A tie rod holds a palletizing arm's levelling lever at a fixed angle. This is the bar between its two rod ends.

- Eye centres: 680 mm apart, to be trimmed finely with both eyes on their pins.
- Rod ends: female M20 × 1.5 at one end and M20 × 2.5 at the other, both right-hand. From eye centre to shank mouth is 77 mm; each takes 28 mm of thread at the nominal length.
- A lock nut 10 mm high sits against each shank.
- Force: 1.4 kN either way in work; 13 kN of push, once, in a crash.
- It moves in the open beside the arm, in dust and some spray.
- 300 a year.

A push of 13 kN on a slender bar makes buckling the first check. Drawn tube of 20 × 4 mm has a second moment of 6836 mm⁴, so over 680 mm it buckles at π² × 210 000 × 6836 / 680² = 31 kN, 2.4 times the load. The weakest section is the root of the coarse thread, 112 mm², with 116 MPa. S355 carries that easily.

The length is 680 − 2 × (77 − 28) = 582 mm. Each thread is 44 mm long: 28 in the rod end, 10 under the nut and 6 to spare.

The two pitches make the adjustment. One turn screws the rod 2.5 mm into one end and 1.5 mm out of the other, which moves the eyes by 1 mm. A 4 mm cross hole at mid-length takes a bar to turn it by. The tube is sawn, threaded and painted.

The model, in build123d:

```python
"""Rear rod."""

from build123d import *

X, Y, Z = Vector(1, 0, 0), Vector(0, 1, 0), Vector(0, 0, 1)
ADD = Mode.ADD
CUT = Mode.SUBTRACT


def facing(out, x=0, y=0, z=0):
    """The plane through a point whose normal is out."""
    return Plane((x, y, z), x_dir=Y if abs(out.X) == 1 else X, z_dir=out)


CENTRE = ((0, 0),)
ARM_L = 680
EYE_L = 77
ROD_D = 20
ROD_WALL = 4
ROD_ENTRY = 28
ROD_HOLE = 4


def outline(plane, points, radius=0):
    """A polygon on a plane, with round corners."""
    with BuildSketch(plane) as sketch:
        with BuildLine():
            Polyline(*points, close=True)
        make_face()
        if radius:
            fillet(sketch.vertices(), radius)
    return sketch.sketch


def discs(plane, d, at=CENTRE):
    with BuildSketch(plane) as sketch:
        with Locations(*at):
            Circle(d / 2)
    return sketch.sketch


def half_section(points, plane=Plane.XY):
    """The half section of a round piece, from (diameter, height) points, for revolve about the plane's normal."""
    return outline(Plane(plane.origin, x_dir=plane.x_dir, z_dir=-plane.y_dir), [(d / 2, z) for d, z in points])


def turn(points, plane=Plane.XY, mode=ADD):
    revolve(half_section(points, plane), Axis(plane.origin, plane.z_dir), mode=mode)


def rod_length(centres):
    return centres - 2 * (EYE_L - ROD_ENTRY)


centres = ARM_L

with BuildPart() as rod:
    length = rod_length(centres)
    turn([(ROD_D - 2 * ROD_WALL, 0), (ROD_D - 2, 0), (ROD_D, 1), (ROD_D, length - 1), (ROD_D - 2, length), (ROD_D - 2 * ROD_WALL, length)], facing(X))
    extrude(discs(facing(Z, length / 2), ROD_HOLE), ROD_D, both=True, mode=CUT)

result = rod.part
```
